Datum: the rod's axis and the cap's rear face, which meets a tube; mm.
- The cap closes the front of an actuator's tube and carries the rod's bush and wiper.
- Tube: 58 wide, y -27 to 21.5, wall 3, with a 30 wide ridge up to 26.5; M5 threads, 15 deep, at (±24, 17) and (±24, -19).
- Gasket between them: 1.6 thick, to be squeezed a quarter.
- Bush: pressed in, 38.18 across and 13.8 long, with a flange 47 × 3 at the tube's end.
- Wiper: for a 38.1 bore, 6 long, ahead of the bush.
- Rod: 30.2, sliding through.
- If an end switch fails, the drive runs against the bush's flange with 2,100 N.
- Outdoors, mud and water, IP67 at rest. 20,000 a year.

One straight 38.1 mm bore takes both bush and wiper, so a single machining cut lines them up. A lip with a 31 mm hole is left at the front. It keeps the wiper in and clears the rod by 0.4 mm all round.

The cap is die cast in zinc and powder coated. A solid block round the bore would cool slowly and draw pores, so four curved pockets, 15.5 mm deep, core it and leave about 2.3 mm of wall.

Four lugs centre the cap in the tube. Four lands 1.2 mm high take the screws' force and stop the gasket at its quarter squeeze. The screw heads sit in recessed corners, 17.5 mm from the rear face, so M5 × 30 screws reach 11 mm into the tube. The gasket runs outside the screws, so each needs a seal ring under its head to keep water out of its hole. Tightened to 3 N m they clamp with about 3 kN each, well over the 2,100 N of a run against the stop.

CAD program (CadQuery, mm):

```python
"""Front cap."""

from math import cos, radians, sin, tan
import cadquery as cq

DRAFT = 0.5
SQUEEZED = 1.2
TUBE_W, TUBE_TOP, TUBE_BOTTOM, TUBE_R = 58, 21.5, -27, 5
RIDGE_W, RIDGE_ROOT, RIDGE_Y = 30, 28, 26.5
PORT_X, PORT_YS = 24, (17, -19)
TUBE_WALL = 3
PORT_BOSS = 4.5
PORT_REACH = 9
PORT_M = 5
PORTS = [(side * PORT_X, y) for y in PORT_YS for side in (1, -1)]
TRACK_X = PORT_X - PORT_BOSS
CAP_L = 24
CAP_DOME = 130
CAP_SEAT = 17.5
ROD_D = 30.2
SEAL_D, SEAL_L, BUSH_L, BUSH_FLANGE, FLANGE_T = 38.1, 6.4, 14, 47, 3


def rounds(places, d, z0, z1, draft):
    """Bosses or holes along Z: d across at z0, widening by draft toward z1."""
    ends = sorted([(z0, d / 2), (z1, d / 2 + abs(z1 - z0) * tan(radians(draft)))])
    cone = cq.Solid.makeCone(ends[0][1], ends[1][1], abs(z1 - z0))
    return (
        cq.Workplane("XY", origin=(0, 0, ends[0][0]))
        .pushPoints(places)
        .eachpoint(lambda loc: cone.moved(loc))
    )


def pad(x0, x1, y0, y1, z0, z1, draft=DRAFT, r=1):
    """A round-cornered pad or pocket along Z, widening by draft toward z1."""
    w, h = abs(x1 - x0), abs(y1 - y0)
    grow = abs(z1 - z0) * tan(radians(draft))
    start = cq.Sketch().rect(w, h).vertices().fillet(r)
    end = cq.Sketch().rect(w + 2 * grow, h + 2 * grow).vertices().fillet(r + grow)
    return (
        cq.Workplane("XY", origin=((x0 + x1) / 2, (y0 + y1) / 2, z0))
        .placeSketch(start, end.moved(cq.Location(cq.Vector(0, 0, z1 - z0))))
        .loft(ruled=True)
    )


def arc_slot(r, width, start, span, z):
    """The outline at height z of a round-ended slot along an arc about the Z axis."""

    def at(radius, angle):
        return radius * cos(radians(angle)), radius * sin(radians(angle))

    inner, outer = r - width / 2, r + width / 2
    middle, end = start + span / 2, start + span
    return (
        cq.Workplane("XY", origin=(0, 0, z))
        .moveTo(*at(outer, start))
        .threePointArc(at(outer, middle), at(outer, end))
        .tangentArcPoint(at(inner, end), relative=False)
        .threePointArc(at(inner, middle), at(inner, start))
        .tangentArcPoint(at(outer, start), relative=False)
        .close()
        .val()
    )


def tube_seat(body):
    """Four lugs centre the cover tube, and four lands take the screws' force off its gasket."""
    x = TUBE_W / 2 - TUBE_WALL - 0.25
    for side in (1, -1):
        for y, inward in zip(PORT_YS, (-1, 1)):
            land = pad(
                side * (TRACK_X + 0.3), side * x,
                y + inward * 0.3, y + inward * (PORT_REACH + 0.6),
                0, SQUEEZED, -2, 0.5,
            )
            lug = pad(
                side * (x - 1.5), side * x,
                y + inward * (PORT_REACH + 0.25), y + inward * (PORT_REACH + 3.25),
                0, 3.5, -2, 0.6,
            )
            body = body.union(land).union(lug)
    return body.cut(rounds(PORTS, PORT_M + 0.9, 0, SQUEEZED, 2))


tube_outline = (
    cq.Sketch()
    .polygon([
        (-TUBE_W / 2, TUBE_BOTTOM),
        (TUBE_W / 2, TUBE_BOTTOM),
        (TUBE_W / 2, TUBE_TOP),
        (RIDGE_ROOT / 2, TUBE_TOP),
        (RIDGE_W / 2, RIDGE_Y),  # dovetail ridge
        (-RIDGE_W / 2, RIDGE_Y),
        (-RIDGE_ROOT / 2, TUBE_TOP),
        (-TUBE_W / 2, TUBE_TOP),
        (-TUBE_W / 2, TUBE_BOTTOM),
    ])
    .vertices("<X or >X")
    .fillet(TUBE_R)
    .reset()
    .vertices(cq.selectors.BoxSelector(
        (-RIDGE_W / 2 - 1, TUBE_TOP - 1, -1), (RIDGE_W / 2 + 1, RIDGE_Y + 1, 1)
    ))
    .fillet(0.8)
    .reset()
)

# its rear face lies on z = 0
cap = cq.Workplane("XY").placeSketch(tube_outline).extrude(-CAP_L, taper=0.6)
cap = cap.intersect(cq.Workplane("XZ", origin=(0, 0, CAP_DOME - CAP_L)).sphere(CAP_DOME))

# the screws' corners are recessed
for x, y in PORTS:
    side, up = (1 if x > 0 else -1), (1 if y > 0 else -1)
    cap = cap.cut(
        pad(x - side * 5.4, x + side * 20, y - up * 5.4, y + up * 25, -CAP_SEAT, -CAP_L, 3, 5.4)
    )
cap = cap.cut(rounds(PORTS, 5.3, -CAP_SEAT / 2, 0, 1.5))
cap = cap.cut(rounds(PORTS, 5.3, -CAP_SEAT / 2, -CAP_SEAT, 1.5))

for start, span in ((-52, 93), (-115, 50), (139, 93), (68, 44)):  # cored round the bore
    mouth = arc_slot(SEAL_D / 2 + 3.7, 3, start, span, 0)
    floor = arc_slot(SEAL_D / 2 + 3.7, 3 - 2 * 15.5 * tan(radians(1.5)), start, span, -15.5)
    cap = cap.cut(cq.Workplane(obj=cq.Solid.makeLoft([mouth, floor], True)))
cap = cap.cut(rounds([(s * 17.3, -22.2) for s in (1, -1)], 2.4, -14, 0, 1.6))
cap = cap.cut(rounds([(0, 0)], ROD_D + 0.8, -BUSH_L - SEAL_L, -CAP_L, 3))
cap = tube_seat(cap)
cap = cap.cut(rounds([(0, 0)], BUSH_FLANGE + 1.2, -FLANGE_T, SQUEEZED, 4))

cap = cap.cut(cq.Workplane("XY").circle(SEAL_D / 2).extrude(-BUSH_L - SEAL_L))

result = cap
```
